Two of these parts, 320 mm apart, set the place of a robot's cast base on its steel stand before the M16 screws are tightened. Each stands in two facing 25 mm bores, 6 mm deep in the stand and 9 mm deep in the base, both measured from the face where they meet, and one of the M16 screws passes through its middle. If the screws ever slip, the pair must take the drive's peak torque of 4,900 N m about a vertical axis; the hall is oily, the base must lift off again by crane, and 3,000 parts are needed a year.

The part has to guide a heavy casting and leave room for a screw, so it is a plain ring. It is turned from C45 bar and blackened against rust.

The outside is 24.85 mm, which leaves 0.15 mm of play in the 25 mm bores. A tighter fit could jam as the base comes down slightly tilted. The bore of 17.5 mm clears the M16 screw. At 14 mm long, the ring is 1 mm shorter than the two bores together, so it can never hold the faces apart. Its edges are chamfered to find the bore.

If the screws slip, each ring carries 4,900 / 0.32 = 15.3 kN. Its section is 244 mm², so the shear is 63 MPa, which C45 bears without heat treatment.

The model, in OpenSCAD:

```openscad
// Guide bushing.

$fn = 96;

LEAD_IN = 0.6;
REGISTER_PLAY = 0.15;
BUSHING = [25, 17.5, 18];

outer = (BUSHING[0] - REGISTER_PLAY) / 2;
inner = BUSHING[1] / 2;
height = BUSHING[2] - 4;

// A ring's (radius, height) section with its square corners chamfered.
module broken(inner, outer, height, edge = LEAD_IN) {
    polygon([
        [inner + edge, 0],
        [outer - edge, 0],
        [outer, edge],
        [outer, height - edge],
        [outer - edge, height],
        [inner + edge, height],
        [inner, height - edge],
        [inner, edge]
    ]);
}

rotate_extrude()
    broken(inner, outer, height);
```
